Two of these stop a fishing reel's ratchet from turning backward, so 8,000 are needed a year. Take the ratchet's axis as datum: the pivot, a 6.8 mm post, stands at x 17, y 17, with 3.4 mm between the plate and the post's head. The ratchet has 10 teeth between 13 and 16 mm radius, and a tooth's radial face stops on the y axis, pushing toward +x. The ratchet enters at assembly behind a cone that starts at 12 mm radius, and must spread the pawls by itself; a round wall of 33 mm radius surrounds them. A coil spring, 5 mm outside and 4.3 mm inside, pushes along x = 6 from a seat at y 35. The torque is 6.6 N m, and one pawl may have to take it alone. The space is enclosed and greased.

If one pawl takes all the torque, the tooth pushes with 6,600 / 14.5 = about 455 N. The tip's end face meets the tooth about 2.5 mm on the ratchet's side of the pivot, so the push draws the pawl deeper in rather than throwing it out.

I blank it from 3 mm 420, one flat outline, then harden it to 50 HRC. That leaves 0.4 mm of play under the post's head. The bore is 7 mm in an eye of 14.4 mm. The neck behind the tip is at least 3.7 mm deep; with the load 3.1 mm off its middle it sees about 250 MPa, modest for this steel.

A nib 3 mm wide and 2.5 mm high keeps the spring in place. The tail on the other side meets the round wall while the ratchet is out. It stops the tip at about 12.5 mm radius, so the 12 mm start of the cone can get under it.

CAD program (CadQuery, mm):

```python
"""Pawl, drawn about its pivot, which stands at x 17, y 17 from the ratchet's axis."""

from math import atan2, degrees, hypot
import cadquery as cq

PAWL_TAIL = 10.5, -4.5  # stops on the round wall while the ratchet is out, which keeps the tip outside the 12 mm start of the ratchet's cone
PAWL_BORE = 7
PAWL_NIB = (-11, 2.5)


def outline(points, height):
    """A plate through the points, with its corners rounded."""
    plate = cq.Workplane("XY").polyline([p[:2] for p in points]).close().extrude(height)
    for x, y, size in (p for p in points if len(p) > 2):
        corner = cq.selectors.NearestToPointSelector((x, y, height / 2))
        plate = plate.edges("|Z").edges(corner).fillet(size)
    return plate


x, y = PAWL_NIB

# the disc's seam is turned to the nib side, clear of the tail's fillets
disc = cq.Workplane("XY").circle(7.2).extrude(3).rotate((0, 0, 0), (0, 0, 1), 180)
tail = (
    cq.Workplane("XY")
    .center(0.6 * PAWL_TAIL[0], 0.6 * PAWL_TAIL[1])
    .slot2D(0.8 * hypot(*PAWL_TAIL) + 5, 5, degrees(atan2(PAWL_TAIL[1], PAWL_TAIL[0])))
    .extrude(3)
)
nib = outline([(0, -3), (0, y), (x + 1.5, y), (x + 1.5, y + 2.5, 1), (x - 1.5, y + 2.5, 1), (x - 1.5, y), (-16.4, y, 1.5),
               (-16.4, -3.93, 0.3), (-14.5, -3.6), (-8, -1.2, 4)], 3)

pawl = (
    disc.union(tail)
    .edges("|Z")
    .filter(lambda e: abs(hypot(e.Center().x, e.Center().y) - 7.2) < 0.01 and e.Center().y < -0.01)
    .fillet(1.5)
    .union(nib)
    .cut(cq.Workplane("XY").circle(PAWL_BORE / 2).extrude(3))
)

result = pawl
```
